The last link of a robot arm, between its bend axis (y) and the turning tool flange (axis x). Origin: where these axes cross.

- Bend reducer's output at y = −145: 140 mm carrier, fourteen M10 on 114 mm, and a 24 mm bearing for its input tip
- Flange reducer at x = 217: 152 mm pilot, twelve M8 on 168 mm; a 24 mm bearing for its input just behind x = 133
- A cross shaft parallel to y at x = 159, in two 52 mm bearings between y = 53 and 100
- A gear case against y = 100, on four M8 at x = 143, z = ±34 and x = 179, z = ±32
- A domed cover over the bend reducer's screw heads, 200 mm across, against y = −168, on four M5 on 168 mm
- Must clear the preceding link's drum, 230 mm across from y = −85 to 100, while swinging 120 degrees each way
- Carries 165 kg, centred 0.57 m from the origin; peaks 2500 N m about y, 1450 about x
- Gears run in grease
- Quantity: 200 a year

The drum fills the middle, so the load path has to go round it: from a cheek on the bend reducer, through a web beside the drum, to a barrel that holds the flange reducer. Such a shape, with a gear room inside, is best sand-cast over cores. A356 keeps the weight off the arm's far end.

The cheek is 23 mm thick between the carrier and the screw heads, and 250 mm across where it turns into the web. The web is hollowed from the drum side to avoid a heavy lump of metal. The barrel is 224 mm across.

A pad on the other side takes the gear case, and the cross shaft's bearings are bored from that face. The flange reducer's pilot and its input bearing are cut from the front in one set-up, so they line up. Two M10x1 ports fill and vent the barrel. Reamed 6 mm holes serve for zeroing both axes.

The model, in build123d:

```python
"""Hand."""

import functools
import math
from bisect import bisect
from collections import namedtuple
from itertools import accumulate
from build123d import *

HAND_L = 285
STOCK = 4  # on the machined faces of castings
PRESS = 0.02
LEAD = 1
FLOAT, SHIM_T, END_PLAY = 1, 1, 0.06  # the room behind a bearing ring that slides; a shim pack, chosen in steps of 0.05; the play that it leaves a shaft
PITCH = {3: 0.5, 4: 0.7, 5: 0.8, 6: 1, 8: 1.25, 10: 1.5, 12: 1.75, 16: 2, 20: 2.5}
CLEAR = {3: 3.4, 4: 4.5, 5: 5.5, 6: 6.6, 8: 9, 10: 11, 12: 13.5, 16: 17.5, 20: 22}
CASE_THREAD = {8: 26, 10: 32, 12: 34, 16: 36}  # depth under a reducer's flange: its screws take 2.5 diameters or more in cast aluminium
Reducer = namedtuple("Reducer", "name length seat flange_d flange_t pilot nose carrier input case output ratio kg input_kg sunk", defaults=(0,))
J5_GEAR = Reducer("cycloidal reducer RV-100N, 81:1", 80, 60, 208, 22, 176, 164, 140, 34, (193, 12, 8), (114, 14, 10), 81, 12, 0.6)
J6_GEAR = Reducer("cycloidal reducer RV-60N, 121:1", 70, 50, 183, 20, 152, 146, 124, 28, (168, 12, 8), (92, 12, 10), 121, 9, 0.35)
BEARINGS = {"6002": (15, 32, 9), "6011": (55, 90, 18), "6203": (17, 40, 12), "6205": (25, 52, 15), "6814": (70, 90, 10), "6824": (120, 150, 16), "6828": (140, 175, 18),
            "6901": (12, 24, 6), "6902": (15, 28, 7), "6908": (40, 62, 12), "6909": (45, 68, 12), "6910": (50, 72, 12), "16008": (40, 68, 9)}
Spur = namedtuple("Spur", "module teeth z0 z1")
SIDE_GEAR, SIDE_IDLER = Spur(1.5, 20, 9, 26), Spur(1.5, 86, 2, 14)
ZERO_D = 6  # each axis has a reamed hole on either link; a gauge's pins enter both only at its zero
J5_ZERO = -90
J6_ZERO = -60
DRUM_R, J5_SEAT_Y, SIDE_Y = 115, -85, 100
J5_OUT_Y = J5_SEAT_Y - J5_GEAR.seat
HAND_CHEEK_R, HAND_CHEEK_Y, BARREL_R, BARREL_END = 125, -168, 112, 258
DOME_R = 100
DOME_CIRCLE = 168
CROSS_X = SIDE_GEAR.module * (SIDE_GEAR.teeth + SIDE_IDLER.teeth)
CROSS_BEARING_Y = 53
SIDE_SCREWS = [(CROSS_X + u, v) for u, v in ((-16, 34), (-16, -34), (20, 32), (20, -32))]
FLANGE_T = 18
J6_SEAT_X, J6_PILOT_X = HAND_L - FLANGE_T - J6_GEAR.seat, 133
WAYS = {"+X": ((1, 0, 0), (0, 1, 0)), "-X": ((-1, 0, 0), (0, -1, 0)), "+Y": ((0, 1, 0), (1, 0, 0)),
        "-Y": ((0, -1, 0), (1, 0, 0)), "+Z": ((0, 0, 1), (1, 0, 0)), "-Z": ((0, 0, -1), (1, 0, 0))}
CUT = Mode.SUBTRACT
Seat = namedtuple("Seat", "name d top floor rough at lead island", defaults=(0, (0, 0), 0, 0))
Holes = namedtuple("Holes", "name how d at top depth pitch", defaults=(None,))  # how: drill, flat, ream, tap
Pocket = namedtuple("Pocket", "name outline top floor rough", defaults=(None,))
Groove = namedtuple("Groove", "name d top floor rough")


def face(way, x=0, y=0, z=0):
    return Plane((x, y, z), x_dir=WAYS[way][1], z_dir=WAYS[way][0])


def radial(on, r, angle, z):
    """Looks outward from a round face about the plane's normal."""
    return Plane(on.location * Rot(0, 0, angle) * face("+X", r, 0, z).location)


def polar(r, angle):
    return r * math.cos(math.radians(angle)), r * math.sin(math.radians(angle))


def circle(d, count, at=(0, 0)):
    """A bolt circle that straddles its x axis."""
    return shifted([polar(d / 2, (k + 0.5) * 360 / count) for k in range(count)], at)


def shifted(points, by):
    return [(x + by[0], y + by[1], *rest) for x, y, *rest in points]


def oblong(w, h, r=0, at=(0, 0)):
    return shifted([(-w / 2, -h / 2, r), (w / 2, -h / 2, r), (w / 2, h / 2, r), (-w / 2, h / 2, r)], at)


def outline(points):
    """A face through (x, y) or (x, y, corner radius)."""
    spots, corners = [Vector(*p[:2]) for p in points], []
    for k, p in enumerate(points):
        here, r = spots[k], p[2] if len(p) > 2 else 0
        back, on = (spots[k - 1] - here).normalized(), (spots[(k + 1) % len(spots)] - here).normalized()
        half = math.radians(back.get_angle(on)) / 2
        corners.append([here + back * (r / math.tan(half)), here + (back + on).normalized() * (r / math.sin(half) - r), here + on * (r / math.tan(half))] if r else [here])
    edges = []
    for this, following in zip(corners, corners[1:] + corners[:1]):
        edges += [Edge.make_three_point_arc(*this)] if len(this) > 1 else []
        edges += [Edge.make_line(this[-1], following[0])] if (this[-1] - following[0]).length > 1e-5 else []
    return Face(Wire(edges))


def spun(profile, at=((0, 0),)):
    solid = Solid.revolve(Plane.XZ * outline(profile), 360, Axis.Z)
    return [Pos(x, y) * solid for x, y in at]


def spin(profile, on=Plane.XY, mode=Mode.ADD, at=((0, 0),)):
    """Revolves (radius, height) about the plane's normal, once at each point."""
    add([on.location * solid for solid in spun(profile, at)], mode=mode)


def rod(d, z0, z1, on=Plane.XY, mode=Mode.ADD, at=((0, 0),)):
    spin([(0, z0), (d / 2, z0), (d / 2, z1), (0, z1)], on, mode, at)


def pad(points, z0, z1, on=Plane.XY, mode=Mode.ADD, draft=0):
    """Extrudes an outline from z0 to z1."""
    extrude(on.offset(z0) * outline(points), abs(z1 - z0), dir=on.z_dir * (z1 - z0), mode=mode) if not draft else taper(points, z0, z1, on, mode, draft)


def taper(points, z0, z1, on, mode, draft):
    """Lofts an outline to a smaller copy, whose sides lean in by the draft or more."""
    box, lean = outline(points).bounding_box(), 2 * abs(z1 - z0) * math.tan(math.radians(draft))
    (cx, cy, _), fx, fy = box.center(), 1 - lean / box.size.X, 1 - lean / box.size.Y
    small = [(cx + (x - cx) * fx, cy + (y - cy) * fy, *(r * min(fx, fy) for r in rest)) for x, y, *rest in points]
    loft([on.offset(z0) * outline(points), on.offset(z1) * outline(small)], ruled=True, mode=mode)


def tap_drill(holes):
    """Diameter and depth of the hole under a thread."""
    pitch = holes.pitch or PITCH[holes.d]
    return round(holes.d - pitch + 0.01, 1), holes.depth + 3 * pitch


def cutters(f):
    """What a feature takes away."""
    if isinstance(f, Pocket):
        return [Solid.extrude(Pos(0, 0, f.floor) * outline(f.outline), (0, 0, f.top - f.floor))]
    r = f.d / 2
    if isinstance(f, Seat):
        i = f.island / 2
        mouth = [(r, f.top - f.lead), (r + f.lead, f.top)] if f.lead and not i else [(r, f.top)]
        tip = [(i - f.lead, f.top), (i, f.top - f.lead)] if f.lead and i else [(i, f.top)]
        return spun([(i, f.floor), (r, f.floor), *mouth, *tip], [f.at])
    if isinstance(f, Groove):
        return spun([(0, f.floor), (r, f.floor), (r, f.top), (0, f.top)])
    if f.how == "tap":
        core, deep = tap_drill(f)
        return spun([(0, f.top), (r, f.top), (r, f.top - f.depth), (core / 2, f.top - f.depth), (core / 2, f.top - deep), (0, f.top - deep - 0.3 * core)], f.at)
    return spun([(0, f.top), (r, f.top), (r, f.top - f.depth), (0, f.top - f.depth - (0 if f.how == "flat" else 0.3 * f.d))], f.at)


def machine(setups):
    """Cuts the listed seats, pockets and holes."""
    for on, features in setups:
        add([on.location * cutter for f in features for cutter in cutters(f)], mode=CUT)


def section(x, y0, y1, z0, z1, n, slope):
    """A rounded outline across X, widest at z = 0 and leaning in from there by slope. n: 2 an ellipse, 6 nearly square."""
    y, half, edges = (y0 + y1) / 2, (y1 - y0) / 2, []
    for high in (z1, z0):
        lean = min(slope * abs(high), 0.6 * half)
        turns = [k * math.pi / 400 for k in range(401)]
        rise = [abs(math.sin(t)) ** (2 / n) if 0 < k < 400 else 0 for k, t in enumerate(turns)]
        fine = [Vector(x, y + (half - lean * r) * math.copysign(abs(math.cos(t)) ** (2 / n), math.cos(t)), high * r) for t, r in zip(turns, rise)]
        run = [0, *accumulate((b - a).length for a, b in zip(fine, fine[1:]))]
        spots = [(bisect(run, s := run[-1] * k / 12) - 1, s) for k in range(1, 12)]
        points = [fine[0], *(fine[i] + (fine[i + 1] - fine[i]) * ((s - run[i]) / (run[i + 1] - run[i])) for i, s in spots), fine[-1]]
        ways = [Vector(0, -lean, way * high).normalized() * (run[-1] / 12) for way in (1, -1)]
        edges.append(Edge.make_spline(points, ways, parameters=list(range(13)), scale=False))
    return Wire(edges)


def even(rows, count):
    """Rows at even steps, on curves that pass through the given ones without overshoot."""
    steps = [math.hypot(b[0] - a[0], max(abs(v - u) for u, v in zip(a[1:5], b[1:5]))) for a, b in zip(rows, rows[1:])]
    rates = [[(v - u) / h for u, v in zip(a, b)] for a, b, h in zip(rows, rows[1:], steps)]
    slopes = [rates[0], *([2 * p * q / (p + q) if p * q > 0 else 0 for p, q in zip(a, b)] for a, b in zip(rates, rates[1:])), rates[-1]]
    out = []
    for i in range(count):
        s, k = i * sum(steps) / (count - 1), 0
        while k < len(steps) - 1 and s > steps[k]:
            s, k = s - steps[k], k + 1
        t, h = s / steps[k], steps[k]
        out.append([(1 + 2 * t) * (1 - t) ** 2 * a + t * (1 - t) ** 2 * h * p + t * t * (3 - 2 * t) * b + t * t * (t - 1) * h * q for a, b, p, q in zip(rows[k], rows[k + 1], slopes[k], slopes[k + 1])])
    return out


def flow(rows, count, on=Plane.XY, draft=4):
    """Lofts a smooth body along the plane's X through rows (x, y0, y1, z0, z1, n)."""
    add(Solid.make_loft([on * section(*row, math.tan(math.radians(draft))) for row in even(rows, count)]))


def case_seat(gear, depth=None):
    """Pilot and threads for a reducer's case, from the face that its flange bears on."""
    d, count, m = gear.case
    return [Seat("reducer pilot", gear.pilot, 0, -(depth or gear.length - gear.seat + 2), gear.pilot - 2 * STOCK, lead=LEAD), Holes("reducer threads", "tap", m, circle(d, count), 0, CASE_THREAD[m])]


def carrier_seat(gear, depth, rough):
    """The recess for a reducer's carrier, from its floor."""
    return Seat("carrier pilot", gear.carrier, depth, 0, rough, lead=LEAD)


def grease_ports(at, top, depth):
    """In a thin wall the tap drill breaks through by itself."""
    return [Holes("grease ports", "tap", 10, at, top, 11, 1)] + [Holes("grease ways", "drill", 8, at, top - 14, depth - 14)] * (depth > 14)


def plug_ports(faces, depth=50):
    """The inlet and the outlet of a grease room, drilled in a jig."""
    return [(on, grease_ports([(0, 0)], 0.5, depth)) for on in faces]


def zero_holes(*faces):
    return [(on, [Holes("zeroing hole", "ream", ZERO_D, [(0, 0)], 0.5, 10)]) for on in faces]


def pilot_seat(top, behind, play=0):
    """A blind seat for the 6901 on the tip of an input gear, with that much room behind its ring: a push fit, or with play a G7 slip fit."""
    _, d, width = BEARINGS["6901"]
    floor = top - width - behind
    return [Seat("bearing relief", d - 3, top, floor - 0.3), Seat("bearing seat", d + play, top, floor, d - 3, lead=LEAD / 2)]


BARREL_PORTS = [radial(face("+X"), BARREL_R, angle, 176) for angle in (48, 270)]
WEB_ROWS = [(40, -160, -92, -108, 108, 4), (100, -156, -70, -88, 88, 3.5), (150, -142, -40, -82, 82, 3), (200, -122, -20, -76, 76, 2.6), (232, -104, -10, -60, 60, 2.3)]


@functools.cache
def hand_body():
    with BuildPart() as body:
        flow(WEB_ROWS, 10)
        spin([(0, HAND_CHEEK_Y - 10), (DOME_R - 4, HAND_CHEEK_Y - 10), (HAND_CHEEK_R, -142, 40), (HAND_CHEEK_R, -100, 10), (DRUM_R + 1, J5_SEAT_Y - 1), (0, J5_SEAT_Y - 1)], face("+Y"))
        spin([(0, 121), (56, 124), (BARREL_R, 156, 20), (BARREL_R, 226, 40), (100, BARREL_END + 6), (0, BARREL_END + 6)], face("+X"))
        pad([(122, 0), (125, -52, 14), (212, -56, 14), (216, 0), (212, 56, 14), (125, 52, 14)], 0, SIDE_Y + 10, face("+Y"))
    return body.part


@functools.cache
def hand_cores():
    seat, r = J6_SEAT_X + STOCK, J6_GEAR.pilot / 2 - STOCK
    with BuildPart() as gear_room:
        spin([(0, J6_PILOT_X + 2), (42, J6_PILOT_X + 2, 8), (r, 160, 16), (r, seat), (94, seat), (95, BARREL_END), (BARREL_R, BARREL_END), (BARREL_R, BARREL_END + 40), (0, BARREL_END + 40)], face("+X"))
        rod(68, CROSS_BEARING_Y - 4, SIDE_Y, face("+Y", CROSS_X), CUT)
        spin([(0, 0), (19, 0), (19, SIDE_Y + STOCK), (80, SIDE_Y + STOCK), (80, SIDE_Y + 40), (0, SIDE_Y + 40)], face("+Y", CROSS_X))
    with BuildPart() as drum_room:
        spin([(0, J5_OUT_Y + STOCK), (66, J5_OUT_Y + STOCK), (66, J5_OUT_Y + 6), (88, J5_OUT_Y + 6, 4), (107, J5_OUT_Y + 22, 8), (108, J5_SEAT_Y - 3), (DRUM_R + 5, J5_SEAT_Y - 3),
              (DRUM_R + 5, -52), (0, -46)], face("+Y"))
        pad([(80, -121), (146, -121, 20), (180, -107, 6), (180, -90, 6), (136, -72, 10), (80, -72)], -50, 50)  # hollow of the web
    with BuildPart() as cheek_room:
        spin([(0, HAND_CHEEK_Y - 40), (DOME_R + 8, HAND_CHEEK_Y - 40), (DOME_R + 8, HAND_CHEEK_Y - STOCK), (0, HAND_CHEEK_Y - STOCK)], face("+Y"))
    return [gear_room.part, cheek_room.part, drum_room.part]


def hand_cuts():
    d, count, m = J5_GEAR.output
    return [(face("-Y", y=HAND_CHEEK_Y), [Seat("dome face", 2 * DOME_R + 16, STOCK + 1, 0), Holes("carrier screws", "drill", CLEAR[m], circle(d, count), 0, J5_OUT_Y - HAND_CHEEK_Y + 1),
                                          Holes("dome threads", "tap", 5, circle(DOME_CIRCLE, 4), 0, 13)]),
            (face("+Y", y=J5_OUT_Y), [carrier_seat(J5_GEAR, 6, 0), *pilot_seat(0, FLOAT)]),
            (face("+Y", y=SIDE_Y), [Pocket("side pad", oblong(140, 140, 10, (CROSS_X + 2, 0)), STOCK + 1, 0), Seat("gear way", 46, 0, CROSS_BEARING_Y - SIDE_Y - 14, 38, (CROSS_X, 0)),
                                    Seat("bearing seat", BEARINGS["6205"][1] - PRESS, 0, CROSS_BEARING_Y - SIDE_Y, 46, (CROSS_X, 0), LEAD), Holes("side case threads", "tap", 8, SIDE_SCREWS, 0, 17)]),
            (face("+X", J6_SEAT_X), [Seat("flange seat", J6_GEAR.flange_d + 3, STOCK + 1, 0, J6_GEAR.pilot - 2 * STOCK), *case_seat(J6_GEAR),
                                     Seat("bearing face", 40, J6_PILOT_X - J6_SEAT_X + 3, J6_PILOT_X - J6_SEAT_X), *pilot_seat(J6_PILOT_X - J6_SEAT_X, SHIM_T + END_PLAY)])]


HAND_DRILLING = plug_ports(BARREL_PORTS) + zero_holes(radial(face("+Y"), HAND_CHEEK_R, J5_ZERO, -112), radial(face("+X"), BARREL_R, J6_ZERO, 210))
body = hand_body()
cores = hand_cores()
cuts = hand_cuts() + HAND_DRILLING

with BuildPart() as piece:
    add(body)
    for core in cores:
        add(core, mode=CUT)
    machine(cuts)

result = piece.part
```
